- Sits on a motor shaft and swings two gear discs, half a turn apart, on a 3 mm radius.
- Datum: the middle between the discs, which are 13 thick and centred 8 to each side, with 58 mm bores.
- In each disc runs a caged set of rollers, 44 inside, 58 outside and 14.4 wide, without an inner ring. The two cages must not rub on each other.
- Shaft Ø21.99; key 6 x 6 x 28, sunk 3.5 in the shaft.
- Spacers Ø50 clamp it from both ends, at 16 from the middle.
- Peak torque 28.6 N·m at up to 2,000 rpm, so each disc pushes back with 4.8 kN square to the throw.
- Grease; 2,000 a year.

The rollers run straight on this part, so its surface is a bearing race: 100Cr6, hardened and ground.

Two lobes of 44 mm stand 3 mm off centre on opposite sides. Making both in one piece fixes the half turn between them, and the swinging discs balance each other except for a small couple.

A rib 2.6 wide parts the cages and leaves each 14.7 mm of track, 0.3 more than it needs. The rib is 51 across: it stands proud of both lobes, yet stays inside the 26 mm at which a disc's bore comes nearest to the axis.

The 22 mm bore leaves at least 8 mm of wall, and the keyway, which lies square to the throw, leaves 6.9 at its corners. At peak the key's flank carries 28.6 / 0.011 = 2.6 kN, about 47 MPa.

The bore is turned on centre, each lobe off centre, and the keyway is broached before hardening.

CAD program (build123d, mm):

```python
"""Eccentric."""

from build123d import *

LEAD = 0.5  # lead-in chamfers
THROW = 3  # eccentricity
ECCENTRIC_BORE, ECCENTRIC_L, LOBE_D, RIB_D, RIB_W = 22, 32, 44, 51, 2.6
ECCENTRIC_KEY = (6, 6, 28, 3.5, 2.8)  # JIS B 1301, as DIN 6885: width, height, length, depth in the shaft, in the hub


def outline(points, plane=Plane.XY):
    """A closed outline on a plane, with its corners rounded."""
    if sum(a[0] * b[1] - a[1] * b[0] for a, b in zip(points, points[1:] + points[:1])) < 0:
        points = points[::-1]
    with BuildSketch(plane) as sketch:
        Polygon(*[p[:2] for p in points], align=None)
        for radius in {p[2] for p in points if len(p) > 2}:
            fillet([sketch.vertices().sort_by_distance((*p[:2], 0))[0] for p in points if p[2:] == (radius,)], radius)
    return sketch.sketch


def section(points):
    return outline(points, Plane.XZ)


class Chamfered(BasePartObject):
    """A through hole with its middle at each place, and a lead-in at both mouths."""

    def __init__(self, d, length):
        r, z = d / 2, length / 2
        with BuildPart(mode=Mode.PRIVATE) as hole:
            revolve(section([(0, z), (r + LEAD, z), (r, z - LEAD), (r, LEAD - z), (r + LEAD, -z), (0, -z)]), Axis.Z)
        super().__init__(hole.part, mode=Mode.SUBTRACT)


def level_edges(part, z, axis=2):
    return part.edges().filter_by(lambda e: all(abs(tuple(e @ t)[axis] - z) < 1e-4 for t in (0, 0.5, 1)))


def hub_keyway(key, bore):
    return outline([(-key[0] / 2, 0), (key[0] / 2, 0), (key[0] / 2, bore / 2 + key[4]), (-key[0] / 2, bore / 2 + key[4])])


with BuildPart() as eccentric:
    Cylinder(RIB_D / 2, RIB_W)
    for side in (1, -1):  # two lobes, half a turn apart
        with BuildSketch():
            with Locations((-side * THROW, 0)):
                Circle(LOBE_D / 2)
        extrude(amount=side * ECCENTRIC_L / 2)
    chamfer(level_edges(eccentric, ECCENTRIC_L / 2) + level_edges(eccentric, -ECCENTRIC_L / 2), LEAD)
    Chamfered(ECCENTRIC_BORE, ECCENTRIC_L)
    extrude(hub_keyway(ECCENTRIC_KEY, ECCENTRIC_BORE), amount=ECCENTRIC_L / 2, both=True, mode=Mode.SUBTRACT)

result = eccentric.part
```
